In an excavator quick coupler the attachment's 50 mm front pin lies in two matching throats, cut in walls whose inner faces are 122 mm apart. This piece lines the throat between the walls, ties them together and shares a digging load of 100 kN, which presses the pin downward. The pin enters from the front. A sprung latch drops onto the piece's upper edge, 24 mm behind and 33.5 mm above the throat's centre. The latch's teeth swing past the back close to both walls with only about 3 mm to spare, so nothing may stand proud there. We build 600 couplers a year, for work in mud.

A strip bent round the pin does the lining and the tying in one piece. I use 12 mm S355 in a cold-forming quality, laser-cut and bent on a press brake. The inside radius is 25.5 mm, which gives the 50 mm pin 0.5 mm all round and is just over two thicknesses. The plate bends safely at that if the bend line runs across the rolling direction, so the blanks must be nested that way; with the line along it, 12 mm S355 needs a radius of 32 mm.

The bend covers 120 degrees, from under the pin to high behind it. A 17 mm leg at each end gives the press die something to hold. The lower leg becomes the lip under the pin, and the corner of the upper one is the latch's stop.

The strip is 122 mm wide and butts against both walls. Fillet welds behind it would foul the latch, so the back edges have 8 mm bevels, to be filled and dressed flush.

Stress under the full load is estimated at up to 300 MPa. That is a thin margin for S355 and has to be tested.

The part in FreeCAD (millimetres):

```python
"""Fixed jaw. Lines the throat from wall to wall

The origin is the throat's centre; X points to the front, Y up and Z along the pin.
"""

import math

import FreeCAD as App
import Part
from FreeCAD import Vector

PLATE = 12
GUIDE_X = 61
BUCKET_PIN = 50
SEAT_R = BUCKET_PIN / 2 + 0.5
LIP_L, LIP_WRAP = 17, 120
LIP_BEVEL = 8  # on the back of the fixed jaw's ends, for flush welds that the latch's teeth can pass


def bent_strip(radius, start, angle, first_leg, second_leg):
    """Section of a plate that is bent round the origin, counter-clockwise from start"""

    def point(r, degrees, leg=0):
        a = math.radians(degrees)
        return Vector(
            r * math.cos(a) - leg * math.sin(a),
            r * math.sin(a) + leg * math.cos(a),
            0,
        )

    outer = radius + PLATE
    middle, end = start + angle / 2, start + angle
    inner_arc = Part.Arc(point(radius, start), point(radius, middle), point(radius, end))
    outer_arc = Part.Arc(point(outer, end), point(outer, middle), point(outer, start))
    edges = [
        Part.makeLine(point(radius, start, -first_leg), point(radius, start)),
        inner_arc.toShape(),
        Part.makeLine(point(radius, end), point(radius, end, second_leg)),
        Part.makeLine(point(radius, end, second_leg), point(outer, end, second_leg)),
        Part.makeLine(point(outer, end, second_leg), point(outer, end)),
        outer_arc.toShape(),
        Part.makeLine(point(outer, start), point(outer, start, -first_leg)),
        Part.makeLine(point(outer, start, -first_leg), point(radius, start, -first_leg)),
    ]
    return Part.Face(Part.Wire(edges))


section = bent_strip(SEAT_R, 270 - LIP_WRAP, LIP_WRAP, LIP_L, LIP_L)
section.translate(Vector(0, 0, -GUIDE_X))
jaw = section.extrude(Vector(0, 0, 2 * GUIDE_X))

back_arcs = [
    edge
    for edge in jaw.Edges
    if isinstance(edge.Curve, Part.Circle) and edge.Curve.Radius > SEAT_R + PLATE / 2
]
jaw = jaw.makeChamfer(LIP_BEVEL, back_arcs)  # it runs on along both legs

result = jaw
Part.show(result)
```
